The corset that holds a patient in a walking exoskeleton is open in front, and two belts draw it together; this part covers the opening so that neither skin nor clothes are caught. The opening varies from 0 to 140 mm between patients, the corset is 225 high, and the part is fast to one edge of it while the other edge slides underneath. The belts run 4 mm in front of the corset, and tapes of 1.5 are sewn on the part's front to stiffen it; it is wiped daily, and 60 are needed a year.

A plain rectangle of fabric, cut flat from sheet, bends round the belly by itself and needs no shaping.

The width follows from the widest opening. 62 lies on the fixed edge for the seam, and 168 reaches across. At 140 the sliding edge is still covered by 28, and by 14 at the rounded corners. In all the flap is 230 wide. When the opening is shut, the spare width simply lies on the corset under the belts.

It is 225 high, as high as the corset. The rounding of 14 takes the free edge back from 168 to 154 at top and bottom. If only 142 reached across, it would end at 128 there, and at an opening of 140 both corners would be bare, up to 12 wide and 7 high, and could catch skin or clothes. The thickness is 2.5: with the 1.5 tapes it makes up the 4 in front of the corset, and the belts lie flat over it.

The corners are rounded to 14, so that they do not curl or dig in when the patient sits.

The model, in build123d:

```python
"""Belly flap."""

import math
from build123d import *

CORSET_H = 225
CORSET_T = 4
BELLY_W = 230
BELLY_FROM = -102  # the end that is sewn to the corset; the free end reaches across toward +X
WEBBING_T = 1.5
FLAP_T = CORSET_T - WEBBING_T


def boss(d, z0, z1, points=((0, 0),), plane=Plane.XY, mode=Mode.ADD):
    with Locations(*[plane.location * Pos(x, y, (z0 + z1) / 2) for x, y in points]):
        Cylinder(d / 2, abs(z1 - z0), mode=mode)


def bore(d, z0, z1, points=((0, 0),), plane=Plane.XY):
    boss(d, z0, z1, points, plane, Mode.SUBTRACT)


def rounded_corner(before, corner, after, radius):
    """Start, middle and end of the arc that rounds a corner."""
    p = Vector(corner[:2])
    a, b = (Vector(before[:2]) - p).normalized(), (Vector(after[:2]) - p).normalized()
    half = math.radians(a.get_angle(b)) / 2
    return p + a * radius / math.tan(half), p + (a + b).normalized() * (radius / math.sin(half) - radius), p + b * radius / math.tan(half)


def outline(corners):
    """A face from its corners, each (x, y) or (x, y, radius)."""
    arcs = [rounded_corner(corners[k - 1], c, corners[(k + 1) % len(corners)], c[2]) if len(c) > 2 else (Vector(c),) for k, c in enumerate(corners)]
    edges = []
    for arc, following in zip(arcs, arcs[1:] + arcs[:1]):
        if len(arc) > 1:
            edges.append(Edge.make_three_point_arc(*arc))
        if (following[0] - arc[-1]).length > 1e-6:
            edges.append(Edge.make_line(arc[-1], following[0]))
    return Face(Wire(edges))


def oblong(x0, x1, y0, y1, radius):
    return [(x0, y0, radius), (x1, y0, radius), (x1, y1, radius), (x0, y1, radius)]


def prism(corners, z0, z1, plane=Plane.XY, mode=Mode.ADD):
    extrude(plane.offset(z0) * outline(corners), amount=z1 - z0, dir=plane.z_dir, mode=mode)


corners = oblong(BELLY_FROM, BELLY_FROM + BELLY_W, -CORSET_H / 2, CORSET_H / 2, 14)
thickness = FLAP_T
hole = 0.0
points = ()

with BuildPart() as piece:
    prism(corners, 0, thickness)
    if points:
        bore(hole, 0, thickness, points)

result = piece.part
```
